A painting robot's turret turns on a hollow, grease-filled reducer. This part leads the cable harness up through it and keeps grease out of the dry, air-filled base. Heights are from the base's deck face, up positive.

- Below: the deck has a recess 84 mm in bore and 8.15 mm deep, with a 66 mm hole beneath. The reducer's output face, also bored 66 mm, closes the recess at height 0.
- Above: a lip seal for a 60 mm shaft sits in the turret from 136 to 144 mm and turns ±175° at up to 150°/s.
- The turret's top face around the seal is at 145 mm. The part must end above it and below 155 mm.
- Inside: a harness 49 mm across, in a PTFE lining with a 1 mm wall.
- The joint in the deck must hold grease too.
- The part stays still and carries no drive load.
- 150 a year.

The seal fixes the outside at 60 mm. Harness and lining need at least 51 mm, so a 54 mm bore leaves 1.5 mm all round and a 3 mm wall.

A flange 8 mm thick and 83.92 mm across drops into the deck recess. The reducer closes over it with 0.15 mm of end play, so no screws are needed and the reducer's bolts cannot squeeze the flange. A groove 2.65 mm wide round the flange takes a 2 mm O-ring. Its floor is 81 mm across, which leaves 1.5 mm for the cord, a squeeze of a quarter.

The tube rises 147 mm above the deck, 2 mm past the turret's face. Its corners have 1 mm chamfers, which lead the seal on and spare the lining.

It is turned from C45 hollow bar, so that little is bored away, and zinc-plated against rust in the base.

A turned and plated surface is no proper track for the seal: turning marks would carry grease past the lip, and the soft zinc would wear off under it. So the outside from 130 mm to the top is turned 0.2 mm oversize and, after plating, plunge-ground to bare steel at 60 mm h11 and Ra 0.2 to 0.8 µm, with no spiral marks. This track is greased before the seal goes on, which also keeps rust off it.

The part in OpenSCAD (millimetres):

```openscad
// J1 cable tube.

$fn = 180;

CORD_GROOVE = [1.5, 2.65];
SLIP = 0.04;  // the flange's play in its recess, on each side
DECK = 300;
J1_TUBE = [60, 54, 84, 8];
J1_MOTOR_FACE = 445;
chamfer = 1;
eps = 0.1;

// A turned tube with a flange below z = 0 and a cord groove round the flange.
module cable_tube_blank(sizes, length) {
    outside = sizes[0] / 2;
    bore = sizes[1] / 2;
    flange = sizes[2] / 2 - SLIP;
    thickness = sizes[3];
    groove_floor = sizes[2] / 2 - CORD_GROOVE[0];

    rotate_extrude()
        difference() {
            // the half section, with the square corners chamfered
            polygon([
                [bore + chamfer, -thickness],
                [flange - chamfer, -thickness],
                [flange, -thickness + chamfer],
                [flange, -chamfer],
                [flange - chamfer, 0],
                [outside, 0],
                [outside, length - chamfer],
                [outside - chamfer, length],
                [bore + chamfer, length],
                [bore, length - chamfer],
                [bore, -thickness + chamfer]
            ]);
            translate([groove_floor, -thickness / 2 - CORD_GROOVE[1] / 2])
                square([flange - groove_floor + eps, CORD_GROOVE[1]]);
        }
}

J1_TUBE_LENGTH = J1_MOTOR_FACE + 2 - DECK;

// from z = 130 up, the outside is the seal's track: plunge-ground bare after plating, 60 h11, Ra 0.2 to 0.8
cable_tube_blank(J1_TUBE, J1_TUBE_LENGTH);
```
